Design the part that holds a 40 x 40 x 15 mm fan under a drive's heat sink and keeps fingers out of its wheel. Take the fan's axis and lower face as datum. The fan has four 3.4 mm holes at ±16 mm both ways and blows upward into fins that start about 29 mm above the datum. Two M3 threads for fixing, at 25 mm left and right of the axis, open downward in the datum plane. The bay is 58.5 mm wide, but only 42 mm in a shallow recess at the fan's rear edge, next to the sink's base. Its front, 22 mm from the axis, is open, and air must not escape there before it reaches the fins. Fan and part come out downward together for service. 20,000 a year.

Holding the fan, guarding it and closing the bay's open front can all be done by one bent sheet. I use 1 mm galvanised steel, stamped on a strip and bent once.

The flat part lies under the fan. Seven slots, 3.2 mm wide at 4.5 mm pitch, follow the fan's round opening; they stop a finger and leave about 660 mm² for air. At the rear the sheet is 40 mm wide, to enter the 42 mm recess. Further forward it widens to 57 mm, and these ears take the two fixing screws.

The leg turns up along the open front and ends 28 mm above the fan's lower face, about 1 mm short of the fins, so little air leaks out. The fan is screwed to the sheet first, so two screws release both.

The part in build123d (millimetres):

```python
"""Fan guard. The origin is on the fan's axis, in its lower face; Z points down, and Y forward to the bay's open front."""

import math
from build123d import *

FAN = 40
FAN_HOLES = 32
GUARD_T = 1
GUARD_W = 57
GUARD_EAR = 6
GUARD_LEG = 28
GUARD_PITCH = 50
CUT = Mode.SUBTRACT


def turned_by(point, degrees):
    c, s = math.cos(math.radians(degrees)), math.sin(math.radians(degrees))
    return (point[0] * c - point[1] * s, point[0] * s + point[1] * c, *point[2:])


def around(corners, count):
    return [turned_by(corner, 360 * k / count) for k in range(count) for corner in corners]


def profile(corners, plane=Plane.XY):
    """A sketch through corners (x, y), or (x, y, radius) where they are rounded."""
    with BuildSketch() as sketch:
        Polygon(*[c[:2] for c in corners], align=None)
        for radius in {c[2] for c in corners if len(c) > 2 and c[2]}:
            spots = [Vector(*c[:2]) for c in corners if c[2:] == (radius,)]
            fillet([v for v in sketch.vertices() if any((v.center() - s).length < 1e-6 for s in spots)], radius)
    return plane * sketch.sketch


def rods(spots, diameter, z0, z1, mode=Mode.ADD, plane=Plane.XY):
    with BuildSketch(plane.offset(z0)) as sketch:
        with Locations(*spots):
            Circle(diameter / 2)
    extrude(sketch.sketch, z1 - z0, mode=mode)


ACROSS = Plane((0, 0, 0), x_dir=(0, 0, 1), z_dir=(-1, 0, 0))  # for the bent section: Z, Y
FAN_SCREWS, GUARD_SCREWS = around([(FAN_HOLES / 2, FAN_HOLES / 2)], 4), around([(GUARD_PITCH / 2, 0)], 2)
GUARD_SLOTS = [(y, 2 * math.sqrt(18.5 ** 2 - y ** 2) - 5) for y in (-13.5, -9, -4.5, 0, 4.5, 9, 13.5)]  # place, length
GUARD_SLOT_W = 3.2


def guard_outline(top, radius=0):
    """As wide as the fan at its foot, and as the bay from its ears up to that edge."""
    right = [(FAN / 2, -FAN / 2, 3), (FAN / 2, -GUARD_EAR, 1), (GUARD_W / 2, -GUARD_EAR, 3), (GUARD_W / 2, top, radius)]
    return right + [(-x, y, r) for x, y, r in right[::-1]]


t, leg = GUARD_T, FAN / 2 + GUARD_T
with BuildPart() as guard:
    section = [(0, -FAN / 2), (t, -FAN / 2), (t, leg + t, 2 * t), (-GUARD_LEG, leg + t), (-GUARD_LEG, leg), (0, leg, t)]
    extrude(profile(section, ACROSS), GUARD_W / 2, both=True)
    extrude(profile(guard_outline(leg + t)), GUARD_LEG, both=True, mode=Mode.INTERSECT)
    fillet(guard.faces().sort_by(Axis.Z)[0].edges().filter_by(Axis.Y), 2)
    with BuildSketch():
        for y, length in GUARD_SLOTS:
            with Locations((0, y)):
                SlotCenterToCenter(length, GUARD_SLOT_W)
    extrude(amount=t, mode=CUT)
    rods(FAN_SCREWS + GUARD_SCREWS, 3.4, 0, t, CUT)

result = guard.part
```
